A lamp shines through the front left corner of a robot's white plastic cover, left as you face the robot, and this is the window for it. Datum: the vertical axis of that corner, 83 mm above the floor. The cover's outside has an 85 mm radius at 63 mm height; it is 3 mm thick and leans in 1.5 degrees. The opening is 94 x 32 mm with 4 mm corners, cut along a direction turned 20 degrees from straight ahead toward that same side. Its middle lies 5 mm from the axis toward the robot's centre line.

Mount a 44 x 34 x 1.6 mm LED board behind it, with its front 73 mm out from the axis and its middle 11 mm above the opening's. Its two 2.7 mm holes are 26 mm apart, 12 mm above the board's middle, with socket pins between them. A castor swings behind: at the middle, keep 70 mm from the axis. It should glow blue. 150 a year.

The window must follow a curved, leaning corner and hold a board as well. At 150 a year that shape doesn't pay for a mould, so it is printed in translucent blue resin, lying on its back.

The pane fills the opening with 0.4 mm of room all round, and its face continues the cover's curve and lean, so a cloth finds no step. Behind the wall a rim 2 mm thick reaches 3 mm past the opening on every side. It is the bonding face, and it keeps the pane from being pushed out forward.

A pad above the pane comes back to 73 mm from the axis and takes the board on two small tapping screws in 1.8 mm holes. The board's back then lies at 71.4 mm, clear of the castor. A 10 mm notch in the pad frees the pins of the board's socket. The lamp can be changed without disturbing the bond.

The part in CadQuery (millimetres):

```python
"""Left lens. Its origin lies 83 mm above the floor, 5 mm from the corner's axis toward the robot's centre line; z looks out through the opening, y up."""

import math
import cadquery as cq

WALL = 3
DRAFT = 1.5


def tan(degrees):
    return math.tan(math.radians(degrees))


def cos(degrees):
    return math.cos(math.radians(degrees))


def pair(x, y):
    return [(-x, y), (x, y)]


BASE_W, BASE_L, BASE_R, SKIRT_Z, LEDGE_Z = 466, 540, 85, 28, 63
LENS_Z, LENS_H, LENS_TURN, LENS_SPAN, LENS_BACK, LENS_R = 83, 32, 20, (-52, 42), 57, 4
LENS_MID, LENS_W = sum(LENS_SPAN) / 2, LENS_SPAN[1] - LENS_SPAN[0]
LAMP_UP = 11
LAMP_BACK = 73
LAMP_SCREW = (13, 12)
LENS_RIM = (3, 2)
DECK_Z = 197


def lens_place(side):
    """5 mm from the axis of a front corner of the base, toward the centre line, looking out through the middle of its lens."""
    corner = cq.Location((side * (BASE_W / 2 - BASE_R), BASE_R - BASE_L / 2, LENS_Z), (0, 0, side * LENS_TURN))
    return corner * cq.Location(cq.Plane.named("XZ")) * cq.Location((side * LENS_MID, 0, 0))


def rounded(width, length, radius):
    return cq.Sketch().rect(width, length).vertices().fillet(radius)


def drafted(width, length, radius, z0, z1, inset=0, sized_at=0, draft=DRAFT):
    """A rounded block with draft; with inset, the room inside a wall that thick."""
    grow = (sized_at - z0) * tan(draft) - inset / cos(draft)
    return (
        cq.Workplane("XY", origin=(0, 0, z0))
        .placeSketch(rounded(width + 2 * grow, length + 2 * grow, radius + grow))
        .extrude(z1 - inset - z0, taper=draft)
    )


def lens_window(grow=0):
    return (
        cq.Workplane("XY", origin=(0, 0, LENS_BACK))
        .placeSketch(rounded(LENS_W + 2 * grow, LENS_H + 2 * grow, LENS_R + grow))
        .extrude(BASE_R)
    )


def corner_lens(side):
    """In the frame of lens_place: the pane, flush with the cover, a rim that is bonded behind the wall, and a pad for the lamp board."""
    back, seat = lens_place(side).inverse, WALL + 0.05

    def inside(inset):
        room = drafted(BASE_W, BASE_L, BASE_R, SKIRT_Z, DECK_Z, inset, sized_at=LEDGE_Z)
        return cq.Workplane(obj=room.val().moved(back))

    pane = lens_window(-0.4).intersect(inside(0)).cut(inside(seat + LENS_RIM[1]))

    pad = (
        cq.Workplane("XY", origin=(0, LAMP_UP + LAMP_SCREW[1] - 1, LAMP_BACK))
        .placeSketch(rounded(2 * LAMP_SCREW[0] + 8, 11, 2))
        .extrude(BASE_R)
    )
    screws = (
        cq.Workplane("XY", origin=(0, LAMP_UP, LAMP_BACK))
        .pushPoints(pair(*LAMP_SCREW))
        .circle(1.8 / 2)
        .extrude(BASE_R)
    )
    # the pins of the board's socket
    pins = (
        cq.Workplane("XY", origin=(0, LAMP_UP + LAMP_SCREW[1] + 2, LAMP_BACK))
        .placeSketch(rounded(10, 12, 1))
        .extrude(BASE_R)
    )

    rim = (
        lens_window(LENS_RIM[0])
        .cut(inside(seat + LENS_RIM[1]))
        .union(pad.cut(screws).cut(pins))
        .intersect(inside(seat))
    )
    return pane.union(rim)


result = corner_lens(-1)
```
